Four members lie across the deck frame of a crop carrier and hold up its board. All four should be alike; 240 a year. Datum: the vehicle's centreline, and the top of the bearers.

- Two bearers, each 40 wide, pass underneath, centred at ±180. The frame is welded.
- Deck board: 12 mm plywood on top, held by M5 screws from above at 0 and ±335. Its underside may lie up to 35 above the bearers.
- Plates that carry the deck's side panels are welded to both ends, with inner faces at ±349.
- On the rearmost member an aerial hangs from two 4.8 tapping screws, at -84 and -40.
- Crates load the worst member with 940 N over the middle 550 mm, bumps included.
- When a guard is hit, up to 3.5 kN pushes each outer member sideways at +286, and as much at -286.
- Outdoors, wet.

The crates hardly matter: they bend the member with about 20 N m. The sideways push decides. It acts 86 mm outside the bearer's edge and gives 3,500 x 86 = 301 N m, so the section must be as strong sideways as upright. Square tube is.

I take 30 x 30 x 2 mm S235, with about 1,800 mm³ each way, so 167 MPa at the bearer, where S235 yields at 235. It is sawn to 698 and drilled in a jig.

- Three countersunk 7 mm holes in the top take M5 rivet nuts, because a 2 mm wall is too thin to tap. Their heads sink flush, so the board lies flat.
- Two 4 mm holes in the lower wall are the aerial's pilots. All four members get them, which keeps one part number, and on the others they drain the tube. On the rearmost the aerial's screws plug both, and its ends are closed by the plates, so with these two alone it would hold the water that seeps in past the rivet nuts. All four therefore have a third hole in the lower wall, 5 mm, at +62, which stays open. It lies on the wall's middle line, where the sideways push hardly stresses the tube.

The part in build123d (millimetres):

```python
"""Cross member. x = 0 is the vehicle's centreline; z = 0 is the tube's middle, 15 above the top of the bearers."""

from build123d import *

SHEET = 2
DECK_X = 355
CROSS = 30
TUBE_WALL = 2
TUBE_R = 4
END_TAB_T = 4
BOARD_SCREWS_X = (-335, 0, 335)
RIVET_NUT = (7, 8, 12.5, 5.5)
AERIAL_PILOT = 4
AERIAL_X = -62
AERIAL_SCREWS = 44
DRAIN_D = 5
DRAIN_X = 62


def discs(places, d, plane=Plane.XY):
    with BuildSketch(plane) as pattern:
        with Locations(*places):
            Circle(d / 2)
    return pattern.sketch


def box_tube(wide, high, wall, radius, plane):
    with BuildSketch(plane) as tube:
        RectangleRounded(wide, high, radius)
        RectangleRounded(wide - 2 * wall, high - 2 * wall, radius - wall, mode=Mode.SUBTRACT)
    return tube.sketch


def moved(centre, places):
    return [(centre[0] + x, centre[1] + y) for x, y in places]


def pair(x, y):
    return [(-x / 2, -y / 2), (x / 2, y / 2)]


CROSS_L = 2 * (DECK_X - SHEET - END_TAB_T)
AERIAL_HOLES = moved((AERIAL_X, 0), pair(AERIAL_SCREWS, 0))

with BuildPart() as member:
    extrude(box_tube(CROSS, CROSS, TUBE_WALL, TUBE_R, Plane.YZ), CROSS_L / 2, both=True)
    with Locations(*[(x, 0, CROSS / 2) for x in BOARD_SCREWS_X]):
        CounterSinkHole(RIVET_NUT[0] / 2, RIVET_NUT[1] / 2, CROSS / 2, counter_sink_angle=90)
    extrude(discs(AERIAL_HOLES, AERIAL_PILOT), -CROSS, mode=Mode.SUBTRACT)  # for the aerial, and as drains
    extrude(discs([(DRAIN_X, 0)], DRAIN_D), -CROSS, mode=Mode.SUBTRACT)  # drains the rearmost, where the aerial's screws plug the other two

result = member.part
```
